This part is driven down from above to centre a low-voltage coil on its transformer limb and to back the coil's straight side in a short circuit, when the winding may press inward with an estimated 35 N on each millimetre of height (0.7 MPa on a flat 50 mm wide). The coil is 728 mm high, with 660 mm of winding at mid-height, and its inner tube stands 13 mm from the glass bands round the limb; these four bands are 50 mm wide and 1 mm thick, with their middles 83, 273, 463 and 653 mm above the coil's lower end. It must not conduct, will sit beside a winding that averages up to 140 °C, and is needed 3,000 times a year.

The wedge touches the limb only at its bands, so it is a beam as well as a packing strip. Between bands it spans 190 − 50 = 140 mm. With 35 N/mm the moment is about 35 × 140² / 12 = 57 N·m, and a section 30 mm wide and 13 mm thick then sees 57,000 / 845 = 68 MPa. Pultruded GRP suits that, since its fibres run along the strip, and it insulates. The fault load and the effect of heat remain to be tested.

Its thickness fills the gap. Its width stays within the tube's 50 mm flat, 10 mm clear of the curves on each side, and its length backs the coil over the full 728 mm.

The leading end is cut on a slant 22.5 mm long. The slant faces the limb, so the tip slides down the smooth tube and rides over the edges of the bands instead of catching and lifting them. Stock strip needs only two saw cuts.

The model, in CadQuery:

```python
"""Limb wedge."""

from math import radians, tan
import cadquery as cq

PACKETS = ((180, 50), (170, 64), (155, 77), (135, 89), (115, 98), (95, 106))  # sheet width and half stack, 323 cm2 net
CORE_W = PACKETS[0][0]
BAND_T = 1
WEDGE_W = 30
WEDGE_NOSE = 60
COIL_H = 728
LV_TUBE_R = 104
thickness = LV_TUBE_R - CORE_W / 2 - BAND_T
width = WEDGE_W

strip = (
    cq.Workplane("XZ")
    .polyline([(0, thickness * tan(radians(WEDGE_NOSE))), (thickness, 0), (thickness, COIL_H), (0, COIL_H)])
    .close()
    .extrude(width / 2, both=True)
)

result = strip
```
